Two of a quadcopter's four rotors turn anticlockwise, seen from above. This is their propeller.

- Swept diameter 190.5 mm; the next rotor's axis is 199.3 mm away, with a disc of the same size.
- Thrust 28.8 N at about 22,000 rpm, with up to 0.374 N m.
- It sits on a flat seat 13 mm across, with 16 radial serrations 0.35 mm deep that drive it.
- An M5 stud, 5 mm across, passes through and stands 15.5 mm above the seat. A lock nut 5 mm high, with a flange 10.5 mm across, clamps with 1.5 kN.
- Blades get knocked by grass and must not shatter.
- 6,000 a year, at a low price, since pilots use up many.

Polycarbonate is tough enough for knocks, and moulding gives a cheap twisted blade. Three blades share the thrust, 9.6 N each. Their pitch is about 94 mm.

Moulding sets the thin places. The trailing edge ends in a land of 0.6 mm, and the tips are 1.15 mm thick. Toward the hub the blade thickens to 2.6 mm at 10 mm radius. Over the innermost part its edges thicken as well: the land grows to about 2 mm where it meets the hub's rim, so the blade's load doesn't enter through a thin edge. The root stress is estimated at 40 MPa, against a yield of 62, and needs a spin test.

The hub is 13.5 mm across and 7 mm high, which leaves 3.5 mm of stud above the nut. A solid hub would sink, so six cells core it from below and leave walls and roof of 1.4 mm. The serrations bite into the walls' lower ends. Their 16 grooves, each 0.7 mm wide, leave about 48 mm² to bear the clamp, so it presses with some 31 MPa, half the yield.

The model, in FreeCAD:

```python
"""Propeller CCW."""

import math

import FreeCAD as App
import Part
from FreeCAD import Vector

BLADES = 3
PROP_HUB_D, PROP_HUB_H, PROP_BORE = 13.5, 7, 5.1
BLADE_Z = 3.4
BLADE_WALL, TRAILING_EDGE, BLADE_NOSE, BLADE_TAIL = 1.1, 0.6, 0.1, 0.12  # nose and tail are shares of the chord; the section is fuller than usual, so that it fills
ROOT_BLEND, ROOT_BLEND_L = 1.4, 20  # toward the hub a blade's edges thicken by so much over this length, and the trailing one runs into the hub's rim without a notch
PROP_WALL, PROP_DRAFT, PROP_CELLS, PROP_CELL_R = 1.4, 1, 6, 0.6  # the hub is cored out from below
BLADE = [(3.5, -5.6, 5.2, 3.4, 3.3), (10, -5.6, 6, 4.8, 2.6), (17, -6.5, 7.1, 5.7, 2.4), (24, -7.2, 7.7, 6.5, 2.2), (32, -7.7, 8, 6.7, 2), (38, -7.8, 8.05, 6.1, 1.9), (44, -7.6, 7.9, 5.3, 1.8),
         (50, -7.2, 7.5, 4.5, 1.7), (56, -6.7, 7, 3.7, 1.6), (62, -6.2, 6.5, 3.1, 1.5), (68, -5.7, 5.9, 2.5, 1.4), (74, -5.2, 5.25, 2.1, 1.35), (80, -4.7, 4.6, 1.7, 1.3),
         (87, -4, 3.8, 1.3, 1.2), (91, -3.7, 3.2, 1.1, 1.15), (93.5, -3.5, 2.2, 0.9, 1.15), (95.2, -3.3, 0.2, 0.6, 1.15)]
CAMBER = 0.04
ORIGIN, UP = Vector(0, 0, 0), Vector(0, 0, 1)


def camber_line(station, share):
    """The middle of a blade's section, at a share of the chord from the trailing edge."""
    radius, trail, lead, rise, _ = station
    return Vector(radius, trail + (lead - trail) * share, BLADE_Z + rise * (share - 0.5) + 4 * CAMBER * (lead - trail) * (share * (1 - share) - 1 / 8))


def blade_section(station):
    """An aerofoil on the camber line: the least wall, with an elliptical nose and a tapered tail, and on it the rest of the thickness in NACA four-digit form."""
    wall = BLADE_WALL + ROOT_BLEND * max(0, 1 - (station[0] - BLADE[0][0]) / ROOT_BLEND_L) ** 2

    def half(back):
        nose, tail = max(0, 1 - back / BLADE_NOSE), max(0, 1 - (1 - back) / BLADE_TAIL)
        form = 2.969 * math.sqrt(back) - 1.26 * back - 3.516 * back**2 + 2.843 * back**3 - 1.036 * back**4
        return (wall * math.sqrt(1 - nose**2) - (BLADE_WALL - TRAILING_EDGE) * tail**2 + (station[4] - wall) * form) / 2

    backs = [0, 0.015, 0.06, 0.14, 0.27, 0.43, 0.6, 0.74, 0.85, 0.93, 1]
    upper, lower = ([camber_line(station, 1 - back) + Vector(0, 0, side * half(back)) for back in backs] for side in (1, -1))
    skins = []
    for points in (upper, lower):
        curve = Part.BSplineCurve()
        curve.interpolate(Points=points, Parameters=[float(i) for i in range(len(backs))])
        skins.append(curve.toShape())
    return Part.Wire([skins[0], Part.makeLine(upper[-1], lower[-1]), skins[1]])


def cell_outline(z):
    """A cell's outline at height z, about the x axis; the draft narrows it upward."""
    inset = z * math.tan(math.radians(PROP_DRAFT))
    outer = PROP_HUB_D / 2 - PROP_WALL - inset
    inner = PROP_BORE / 2 + PROP_WALL + inset
    rib = 1 / 2 + inset
    corner = PROP_CELL_R - inset

    def polar(radius, angle):
        return Vector(radius * math.cos(angle), radius * math.sin(angle), 0)

    # the corners' centres, and the direction from them square to the rib
    side = math.pi / PROP_CELLS
    square = side + math.pi / 2
    outer_angle = side - math.asin((rib + corner) / (outer - corner))
    inner_angle = side - math.asin((rib + corner) / (inner + corner))
    outer_centre = polar(outer - corner, outer_angle)
    inner_centre = polar(inner + corner, inner_angle)

    left = [
        polar(outer, outer_angle),
        outer_centre + polar(corner, (outer_angle + square) / 2),
        outer_centre + polar(corner, square),
        inner_centre + polar(corner, square),
        inner_centre + polar(corner, (square + inner_angle + math.pi) / 2),
        polar(inner, inner_angle),
    ]
    left = [Vector(p.x, p.y, z) for p in left]
    right = [Vector(p.x, -p.y, z) for p in left]
    curves = [
        Part.Arc(right[0], Vector(outer, 0, z), left[0]),
        Part.Arc(left[0], left[1], left[2]),
        Part.LineSegment(left[2], left[3]),
        Part.Arc(left[3], left[4], left[5]),
        Part.Arc(left[5], Vector(inner, 0, z), right[5]),
        Part.Arc(right[5], right[4], right[3]),
        Part.LineSegment(right[3], right[2]),
        Part.Arc(right[2], right[1], right[0]),
    ]
    return Part.Wire([curve.toShape() for curve in curves])


def hub_cores():
    """The hub's bore, and the cells between its two walls."""
    cell = Part.makeLoft([cell_outline(0), cell_outline(PROP_HUB_H - PROP_WALL)], True, True)
    cores = [cell.rotated(ORIGIN, UP, (i + 0.5) * 360 / PROP_CELLS) for i in range(PROP_CELLS)]
    cores.append(Part.makeCone(PROP_BORE / 2 + 0.04, PROP_BORE / 2 - 0.03, PROP_HUB_H))
    return cores


def make_propeller_ccw():
    radius, slope = PROP_HUB_D / 2, math.tan(math.radians(PROP_DRAFT))
    hub = Part.makeCone(radius - slope * BLADE_Z, radius, BLADE_Z)
    hub = hub.fuse(Part.makeCone(radius, radius - slope * (PROP_HUB_H - BLADE_Z), PROP_HUB_H - BLADE_Z, Vector(0, 0, BLADE_Z)))
    hub = hub.removeSplitter().rotated(ORIGIN, UP, 180 / BLADES)  # the seam lies between two blades
    blade = Part.makeLoft([blade_section(station) for station in BLADE], True, False, False, 8)
    propeller = hub.multiFuse([blade.rotated(ORIGIN, UP, i * 360 / BLADES) for i in range(BLADES)]).removeSplitter()
    return propeller.cut(hub_cores()).removeSplitter()


result = make_propeller_ccw()
Part.show(result)
```
